Under the tail of a spraying drone's tank, a bar ties the left and right landing legs together and helps to carry the tank. One is fitted to each drone, 200 a year.

Requirements, measured from the bar's middle:
- The leg axes cross the bar's axis 194 mm to each side. The legs are 18 mm tubes at 69° to the bar.
- A clamp on each leg takes the bar in a 16.2 mm round bore. It reaches 32 mm from the leg's axis.
- An M3 screw passes through clamp and bar 170 mm from the middle. The two screws are parallel, and square to the bar.
- In a hard landing the tank presses down with 200 N between the legs, and the legs pull outward with about 210 N.
- Spray residue and rinsing water reach the bar.

The load is modest and the clamps want a round 16 mm end, so a straight length of drawn tube does the job. It is sawn and cross-drilled, with no other shaping.

Taking all 200 N at mid-span between the screws, the moment is 200 × 340 / 4 = 17 N m. A 16 × 1.5 mm tube has a section modulus of 227 mm³, so it sees 75 MPa. 6061-T6 yields near 240 MPa. The outward pull adds only 3 MPa.

The bar is 358 mm long, so each end stops 15 mm short of the leg's axis. The leaning leg reaches 12.8 mm along the bar at the nearest edge, which leaves about 2 mm.

Two parallel 3.4 mm holes take the M3 screws. They lie where bending has fallen to almost nothing.

Spray residue can pit bare 6061, so the bar is painted after drilling. A coat of 0.05 mm makes it 16.1 mm thick, which still enters the 16.2 mm bore.

The model, in build123d:

```python
"""Rear crossbar."""

import math
from build123d import *

LOW = (Align.CENTER, Align.CENTER, Align.MIN)
CLEAR = {3: 3.4, 4: 4.5, 5: 5.5, 6: 6.6}
SKID_D = 18
SKID_TRACK, SKID_LEAN = 540, 24
SKID_FOOT, SKID_KNEE, SKID_FLARE, SKID_RAKE = 280, 68, 58, 26  # half the foot, the knee's height in the loop, the angles below and above it
CROSSBAR_D, CROSSBAR_WALL = 16, 1.5
TEE_FLOOR = 15
TEE_PIN = 24
TANK_KEEL = 143
TANK_FLAT = 55
TANK_SLOPE = 12
PUMP_BOLTS = (62, 126)


def sin(angle):
    return math.sin(math.radians(angle))


def cos(angle):
    return math.cos(math.radians(angle))


def tan(angle):
    return math.tan(math.radians(angle))


def rod(at, way, d, length, mode=Mode.ADD):
    with Locations(Plane(at, z_dir=way)):
        Cylinder(d / 2, length, align=LOW, mode=mode)


def hole(at, way, d, length):
    rod(at, way, d, length, Mode.SUBTRACT)


SKID_PLANE = Plane((0, -SKID_TRACK / 2, SKID_D / 2), x_dir=(1, 0, 0), z_dir=(0, -cos(SKID_LEAN), sin(SKID_LEAN)))
KNEE_X = SKID_FOOT + SKID_KNEE / tan(SKID_FLARE)
KNEE = SKID_PLANE.from_local_coords((KNEE_X, SKID_KNEE, 0))
LEG_WAY = SKID_PLANE.x_dir * -sin(SKID_RAKE) + SKID_PLANE.y_dir * cos(SKID_RAKE)
LEGS = [(1, 1), (-1, 1), (-1, -1), (1, -1)]  # mirror factors in x and y: left rear, left front, right front, right rear
TANK_FACE = Vector(LEG_WAY.Z, 0, -LEG_WAY.X).normalized()


def leg_point(z):
    """The axis of the left rear leg at that height."""
    return KNEE + LEG_WAY * ((z - KNEE.Z) / LEG_WAY.Z)


def on_leg(vector, leg):
    return Vector(vector.X * leg[0], vector.Y * leg[1], vector.Z)


def tank_floor(x):
    return TANK_KEEL + max(abs(x) - TANK_FLAT, 0) * tan(TANK_SLOPE)


CROSSBAR_Z = (tank_floor(leg_point(0).X) - CROSSBAR_D / 2 / cos(TANK_SLOPE)) / (1 - tan(TANK_SLOPE) * LEG_WAY.X / LEG_WAY.Z)
CROSSBAR_HALF = -leg_point(CROSSBAR_Z).Y - TEE_FLOOR


def crossbar_holes(with_pump):
    """y, direction and size of each cross hole, as the bar would lie under the drone's nose. A like bar there also has two holes for a pump; this one goes under the tail, turned half round about the upright axis."""
    pins = [(side * (CROSSBAR_HALF + TEE_FLOOR - TEE_PIN), on_leg(TANK_FACE, LEGS[1]), CLEAR[3]) for side in (1, -1)]
    return pins + [(y, Vector(1, 0, 0), CLEAR[4]) for y in PUMP_BOLTS if with_pump]


with_pump = False

with BuildPart() as bar:
    rod((0, -CROSSBAR_HALF, 0), (0, 1, 0), CROSSBAR_D, 2 * CROSSBAR_HALF)
    hole((0, -CROSSBAR_HALF, 0), (0, 1, 0), CROSSBAR_D - 2 * CROSSBAR_WALL, 2 * CROSSBAR_HALF)
    for y, way, d in crossbar_holes(with_pump):
        hole(Vector(0, y, 0) - way * CROSSBAR_D, way, d, 2 * CROSSBAR_D)

result = bar.part
```
